The hub of a six-armed spraying drone needs an upper deck that ties the arms together and carries the electronics, under a canopy of 165 mm inside radius. Measured from the hub's centre, six arm roots stand at 0, 60 ... 300 degrees, each touching the deck in two 8 mm strips at 109 and 154 mm radius, with M4 threads 10 mm either side of the arm's line; four standoffs at 143 mm and four canopy posts at 127 mm stand at 30, 150, 210 and 330 degrees; and two leg braces at 90 and 270 degrees have M4 threads 139.5 mm out and 32.5 mm to either side. Electronic units up to 64 mm wide stand in a row along the 90 to 270 degree line, the middle one 46 x 62 mm, with leads rising from a board below; each arm loads the deck with up to 1,310 N in its plane and each brace with 725 N, and 300 are needed a year.

All the large loads lie in the plane of the deck, so a flat plate suits it. I rout it from 3.04 mm 7075-T6 sheet. An arm's 1,310 N is shared by four screws, 328 N each, which bear on the hole at 328 / (4 x 3.04) = 27 MPa.

The outline has twelve sides, with its corners 162 mm out before they are rounded, inside the canopy's 165. The middle is open to a radius of 88 mm, so that leads can rise from the board. A 58 mm bridge crosses it under the row of units, and a 22 mm spoke crosses the other way.

Between the two strips of each arm root the plate carries no contact, so a 31 x 60 mm window is cut there, 3 mm clear of both strips. The six windows save about 90 g. All 36 screw holes are 4.5 mm, which gives the M4 screws room to find their threads.

CAD program (CadQuery, mm):

```python
"""Upper plate."""

import math
import cadquery as cq


def sin(a):
    return math.sin(math.radians(a))


def cos(a):
    return math.cos(math.radians(a))


def polar(r, a):
    return (r * cos(a), r * sin(a))


M4_CLEAR = 4.5
ARM_ANGLES = range(0, 360, 60)
PLATE_T = 3.04
UPPER_R, UPPER_LAND, OPENING_R, BRIDGE_W, SPOKE_W, PLATE_ROUND = 160, 26, 88, 58, 22, 10
WINDOW_SIZE = (31, 60)  # lightens the upper plate between the flanges of each arm root
STANDOFFS = [polar(143, a) for a in (30, 150, 210, 330)]
POSTS = [polar(127, a) for a in (30, 150, 210, 330)]
HINGE_R = 194
ROOT_END = -89
ROOT_FLANGE_T = 8
ROOT_SPAN = 45
ROOT_SCREW_Y = 10
ROOT_SCREWS = [(ROOT_END + ROOT_FLANGE_T / 2 + x, y) for x in (0, ROOT_SPAN) for y in (-ROOT_SCREW_Y, ROOT_SCREW_Y)]
LEG_ANGLES = (0, 90, 180, 270)
LEG_R = 131
BRACE_POST_X = 8.5
BRACE_POST_Y = 32.5
BRACE_SCREWS = [(BRACE_POST_X, y) for y in (-BRACE_POST_Y, BRACE_POST_Y)]


def at(angle, x, y):
    return (x * cos(angle) - y * sin(angle), x * sin(angle) + y * cos(angle))


ROOT_HOLES = [at(a, HINGE_R + x, y) for a in ARM_ANGLES for x, y in ROOT_SCREWS]
BRACE_HOLES = [at(a, LEG_R + x, y) for a in LEG_ANGLES[1::2] for x, y in BRACE_SCREWS]
PLATE_SCREWS = ROOT_HOLES + STANDOFFS + BRACE_HOLES

bridge = cq.Workplane("XY").rect(BRIDGE_W, 2 * OPENING_R + SPOKE_W).extrude(PLATE_T)
spoke = cq.Workplane("XY").rect(2 * OPENING_R + SPOKE_W, SPOKE_W).extrude(PLATE_T)
windows = (
    cq.Workplane("XY")
    .polarArray(HINGE_R + ROOT_END + (ROOT_SPAN + ROOT_FLANGE_T) / 2, 0, 360, len(ARM_ANGLES))
    .rect(*WINDOW_SIZE)
    .extrude(PLATE_T)
    .edges("|Z")
    .fillet(PLATE_ROUND)
)

plate = (
    cq.Workplane("XY")
    .polyline([at(a, UPPER_R, y) for a in ARM_ANGLES for y in (-UPPER_LAND, UPPER_LAND)])
    .close()
    .circle(OPENING_R)
    .extrude(PLATE_T)
    .union(bridge)
    .union(spoke)
    .edges("|Z")
    .fillet(PLATE_ROUND)
    .cut(windows)
    .faces(">Z")
    .workplane(origin=(0, 0, 0))
    .pushPoints(PLATE_SCREWS + POSTS)
    .hole(M4_CLEAR)
)

result = plate
```
